This is the body of a robot's tilting hand, one on each of 20 robots a year. The tilt axis y crosses the tool axis z at the origin, and it swings in a 123 mm fork. Inside, along z, is a motor whose plug housing reaches 50 mm from the axis; a gearhead with a 120 mm square flange sits at z = 90, screwed to a plate that is welded inside that end; a welded cap closes the other end. At −y, a 62 mm boss enters, a face seal of 82 mm outside diameter runs against a washer 60.5 mm from the middle and needs 2.3 mm of height, and a 6 mm gauge pin enters at x = −50.5, z = −62. At +y, a 64 mm spacer with a 16 mm pilot is held by eight M4 on a 54 mm circle, the first 25 degrees from x toward the tool; cables enter through a 34 × 18 mm bush at x = −32, z = 27. Peak tilt torque is 74 N m.

The hand hangs at the end of a long arm, so it should be light, and it must be closed round a motor. Square tube in 6061-T6, 120 × 120 × 8 mm, gives both without a mould or four seams. It is sawn to 180 mm and then milled.

The outside leaves 1.5 mm to the fork on each side, but only 0.5 mm to the seal's washer at −y. The inside is 104 mm, so the plug housing has 2 mm to spare.

The 8 mm wall is deep enough for seats and threads. At −y it takes a 62.2 mm hole for the welded boss, a blind gauge hole 5.5 mm deep and the seal's groove. That groove is 1.8 mm deep, which leaves exactly 2.3 mm to the washer.

At +y a spot face of 65 mm, 1 mm deep, gives the spacer a true seat and leaves 7 mm for the M4 threads. The cable slot lies tangent to a circle of 42 mm radius, so the leads enter in the direction they wrap, and it just clears the spot face.

The part in FreeCAD (millimetres):

```python
"""Tilt tube."""

import math

import FreeCAD as App
import Part
from FreeCAD import Vector

HAND_LEAN = 25
POINT = 140  # drill point
GAP = 0.1  # root gap of a weld
DOWEL_D = 6
DOWEL_DEEP = 5.5
PIVOT_BOLTS = (54, 8, 4)  # pitch circle, number, diameter
STUB_PILOT = 16
SPOT_FACE = (65, 1)
TILT_ZERO = (-72, -35)  # gauge hole through the cheek into the block
TILT_BOSS_D = 62
FACE_SEAL = (75, 82, 2.3)
FACE_SEAL_GROOVE = (4, 1.8)
BLOCK_W = 120
BLOCK_L = 180
BLOCK_T = 8
HAND_BUSH, BLOCK_SLOT_AT = (34, 18), (42, 140)  # the leads' slot, its radius and angle


def sin(degrees):
    return math.sin(math.radians(degrees))


def cos(degrees):
    return math.cos(math.radians(degrees))


def polar(radius, degrees):
    return radius * cos(degrees), radius * sin(degrees)


def frame(origin, x, z):
    x, z = Vector(*x), Vector(*z)
    return App.Placement(Vector(*origin), App.Rotation(x, z.cross(x), z, "ZXY"))


def turned(axis, degrees):
    return App.Placement(Vector(0, 0, 0), App.Rotation(axis, degrees))


# sides and hand, seen from the tilt axis
BELT_SIDE = turned(Vector(1, 0, 0), -90)  # z out through the cheek
CABLE_SIDE = turned(Vector(1, 0, 0), 90)
HAND_AT = frame((0, 0, 0), (cos(HAND_LEAN), 0, sin(HAND_LEAN)), (sin(HAND_LEAN), 0, -cos(HAND_LEAN)))


def spots(bolts):
    pcd, n, _ = bolts
    return [polar(pcd / 2, 360 * k / n) for k in range(n)]


def rounds(at, d, z0, z1):
    """Holes (or pins) between two levels."""
    return [Part.makeCylinder(d / 2, abs(z1 - z0), Vector(x, y, min(z0, z1))) for x, y in at]


def drilled(at, d, face, depth):
    """Blind holes with the drill's point, down from the face."""
    tip = d / 2 * cos(POINT / 2) / sin(POINT / 2)
    points = [Part.makeCone(d / 2, 0, tip, Vector(x, y, face - depth), Vector(0, 0, -1)) for x, y in at]
    return rounds(at, d, face, face - depth) + points


def bush_slot(size):
    r = size[1] / 2
    h = size[0] / 2 - r
    return Part.Face(Part.Wire([
        Part.LineSegment(Vector(-h, -r, 0), Vector(h, -r, 0)).toShape(),
        Part.Arc(Vector(h, -r, 0), Vector(h + r, 0, 0), Vector(h, r, 0)).toShape(),
        Part.LineSegment(Vector(h, r, 0), Vector(-h, r, 0)).toShape(),
        Part.Arc(Vector(-h, r, 0), Vector(-h - r, 0, 0), Vector(-h, -r, 0)).toShape(),
    ]))


def placed(shapes, at):
    return [s.transformed(at.toMatrix()) for s in shapes]


STUB_Y = BLOCK_W / 2 - SPOT_FACE[1]
BLOCK_SIDES = [HAND_AT.inverse() * side for side in (BELT_SIDE, CABLE_SIDE)]
BLOCK_SLOT = turned(Vector(0, 1, 0), -BLOCK_SLOT_AT[1]) * frame((BLOCK_SLOT_AT[0], BLOCK_W / 2 - BLOCK_T, 0), (0, 0, 1), (0, 1, 0))  # on the inner face, along the cables' way round the spacer

wall, inner = BLOCK_W / 2, BLOCK_W / 2 - BLOCK_T
block = Part.makeBox(BLOCK_W, BLOCK_W, BLOCK_L, Vector(-wall, -wall, -BLOCK_L / 2))
block = block.cut(Part.makeBox(2 * inner, 2 * inner, BLOCK_L, Vector(-inner, -inner, -BLOCK_L / 2)))

belt_cuts = rounds([(0, 0)], TILT_BOSS_D + 2 * GAP, inner, wall)
belt_cuts += drilled([TILT_ZERO], DOWEL_D, wall, DOWEL_DEEP)
groove_z = wall - FACE_SEAL_GROOVE[1]
groove = Part.makeCylinder(FACE_SEAL[1] / 2, FACE_SEAL_GROOVE[1], Vector(0, 0, groove_z))
groove = groove.cut(Part.makeCylinder(FACE_SEAL[1] / 2 - FACE_SEAL_GROOVE[0], FACE_SEAL_GROOVE[1], Vector(0, 0, groove_z)))
belt_cuts.append(groove)

cable_cuts = rounds([(0, 0)], SPOT_FACE[0], STUB_Y, wall)
cable_cuts += rounds([(0, 0)], STUB_PILOT, inner, wall)
cable_cuts += rounds(spots(PIVOT_BOLTS), PIVOT_BOLTS[2], inner, wall)

slot = bush_slot(HAND_BUSH).extrude(Vector(0, 0, BLOCK_T))

for tool in placed(belt_cuts, BLOCK_SIDES[0]) + placed(cable_cuts, BLOCK_SIDES[1]) + placed([slot], BLOCK_SLOT):
    block = block.cut(tool)

result = block.removeSplitter()
Part.show(result)
```
